A vertical axis has to hang on a sideways-running carriage, with a fixed dust strip between the two. Design the link.

Datum: centre of the carriage's front face; x sideways, y up, z forward, in mm. The carriage has M5 threads at (±30, ±20) and 4 mm dowels at (0, ±20). The strip fills y -35.5 to 62.5, z 8 to 11, along the whole travel. The beam behind also ends at y 62.5. The vertical unit's flat back lies at z 21 and is 100 wide. Its lower M5 screws, at (±36, -45.5), come from the front; at (±36, 72.5) it has M5 threads for screws from behind. It has holes for 4 mm dowels at (-26, 72.5) and (26, -45.5).

The load is 16 kg, taken as acting 170 ahead of the unit's back, accelerating at 5 m/s². Glue dust is about. 300 a year.

The link has to reach round the strip, so it becomes a thin plate behind it with two risers, one passing below and one above. I mill it in one piece from 6061, since joints here would cost squareness, and anodise it black.

The plate is 6 mm thick and 96 mm wide, and clears the strip by 2 mm. That gap leaves no room for screw heads, so the four carriage screws are countersunk. The risers are 16 mm high, stand 21 mm deep and also pass the strip by 2 mm.

The load tips forward: 157 N x 170 mm over the 118 mm between risers gives 226 N, or 113 N for each upper M5. At the carriage, 157 x 191 / 40 = 750 N, shared by two M5, is still light.

Accelerating sideways adds 16 x 5 = 80 N, which twists the unit about the vertical. Across the 72 mm between its screws that is 80 x 170 / 72 = 189 N, or 94 N more for each screw on one side, so the worst upper M5 takes 207 N. Across the 60 mm at the carriage it is 80 x 191 / 60 = 255 N, and the worst screw there takes 375 + 127 = 502 N, which an M5 also bears easily.

The lower riser is tapped 13 mm deep. The upper one is counterbored from behind until 10 mm remains, and its screws go in above the beam. Both dowels for the vertical unit are pressed in here.

The model, in FreeCAD:

```python
"""X saddle. One riser passes under the cover strip, the other over it."""

import FreeCAD as App
import Part
from FreeCAD import Vector

PITCH = {3: 0.5, 4: 0.7, 5: 0.8, 6: 1, 8: 1.25}  # ISO metric coarse
TAP_DRILL = {3: 2.5, 4: 3.3, 5: 4.2, 6: 5, 8: 6.8}
CLEAR = {3: 3.4, 4: 4.5, 5: 5.5, 6: 6.6, 8: 9}  # ISO 273 medium
SUNK_HEAD = 2.24  # ISO 10642 head, in thread diameters
LEAD_IN = 0.5
TIGHT, SLIP = -0.02, 0.02  # a dowel is pressed into one hole and slips into the other
BEAM_TOP = 495
BED_W = 125
LEG_Y = 20
SADDLE_SCREWS, SADDLE_DOWELS = [(x, y) for x in (-30, 30) for y in (-LEG_Y, LEG_Y)], [(0, -LEG_Y), (0, LEG_Y)]
X_BED_Z = BEAM_TOP - BED_W / 2
RISER = 16
X_SADDLE_L, X_SADDLE_T, X_SADDLE_H = 96, 6, 21
Z_RAIL_X = 36
RISER_AT = (387, 505)  # heights of the X saddle's two risers
Z_DOWEL_X = 10
UP = Vector(0, 0, 1)
DOWN = Vector(0, 0, -1)


def on(out, level, spots):
    """Seats on the face that looks along out and lies at that level; spots give x and y."""
    return [(Vector(x, y, level), -out) for x, y in spots]


def drilled(seats, d, depth):
    return [Part.makeCylinder(d / 2, depth, point, inward) for point, inward in seats]


def bored(seats, d, depth):
    """A reamed or bored seat with its lead-in."""
    return drilled(seats, d, depth) + [
        Part.makeCone(d / 2 + LEAD_IN, d / 2 - LEAD_IN, 2 * LEAD_IN, point, inward) for point, inward in seats
    ]


def dowelled(seats, d, depth):
    """A blind reamed hole, with the drill's room under it."""
    return bored(seats, d, depth) + drilled(seats, round(d - 0.2, 1), depth + 1)


def tapped(seats, m, depth):
    """A blind thread, drilled three pitches deeper."""
    return drilled(seats, m, depth) + drilled(seats, TAP_DRILL[m], depth + 3 * PITCH[m])


def counterbored(seats, d, m, depth, sink):
    return drilled(seats, CLEAR[m], depth) + drilled(seats, d, sink)


def countersunk(seats, m, depth):
    return drilled(seats, CLEAR[m], depth) + [
        Part.makeCone(SUNK_HEAD * m / 2, m / 2, (SUNK_HEAD - 1) * m / 2, point, inward) for point, inward in seats
    ]


def shifted(spots, at):
    return [(x + at[0], y + at[1]) for x, y in spots]


Z_FRONT_SCREWS, Z_BACK_SCREWS = ([(-Z_RAIL_X, y), (Z_RAIL_X, y)] for y in RISER_AT)  # the Z unit comes off with its rails on
Z_BODY_DOWELS = [(-Z_RAIL_X + Z_DOWEL_X, RISER_AT[1]), (Z_RAIL_X - Z_DOWEL_X, RISER_AT[0])]
Z_BODY_GRIP = 10  # what these screws clamp
HEAD_BORE = 10  # for an ISO 4762 M5 head

risers = [at - X_BED_Z for at in RISER_AT]


def local(spots):
    return shifted(spots, (0, -X_BED_Z))


saddle = Part.makeBox(
    X_SADDLE_L, risers[1] - risers[0] + RISER, X_SADDLE_T, Vector(-X_SADDLE_L / 2, risers[0] - RISER / 2, 0)
)
for y in risers:
    saddle = saddle.fuse(Part.makeBox(X_SADDLE_L, RISER, X_SADDLE_H, Vector(-X_SADDLE_L / 2, y - RISER / 2, 0)))
saddle = saddle.removeSplitter()

holes = countersunk(on(UP, X_SADDLE_T, SADDLE_SCREWS), 5, X_SADDLE_T)
holes += bored(on(DOWN, 0, SADDLE_DOWELS), 4 + SLIP, X_SADDLE_T)
holes += tapped(on(UP, X_SADDLE_H, local(Z_FRONT_SCREWS)), 5, 13)
holes += counterbored(on(DOWN, 0, local(Z_BACK_SCREWS)), HEAD_BORE, 5, X_SADDLE_H, X_SADDLE_H - Z_BODY_GRIP)
holes += dowelled(on(UP, X_SADDLE_H, local(Z_BODY_DOWELS)), 4 + TIGHT, 6)
for hole in holes:
    saddle = saddle.cut(hole)

result = saddle.removeSplitter()
Part.show(result)
```
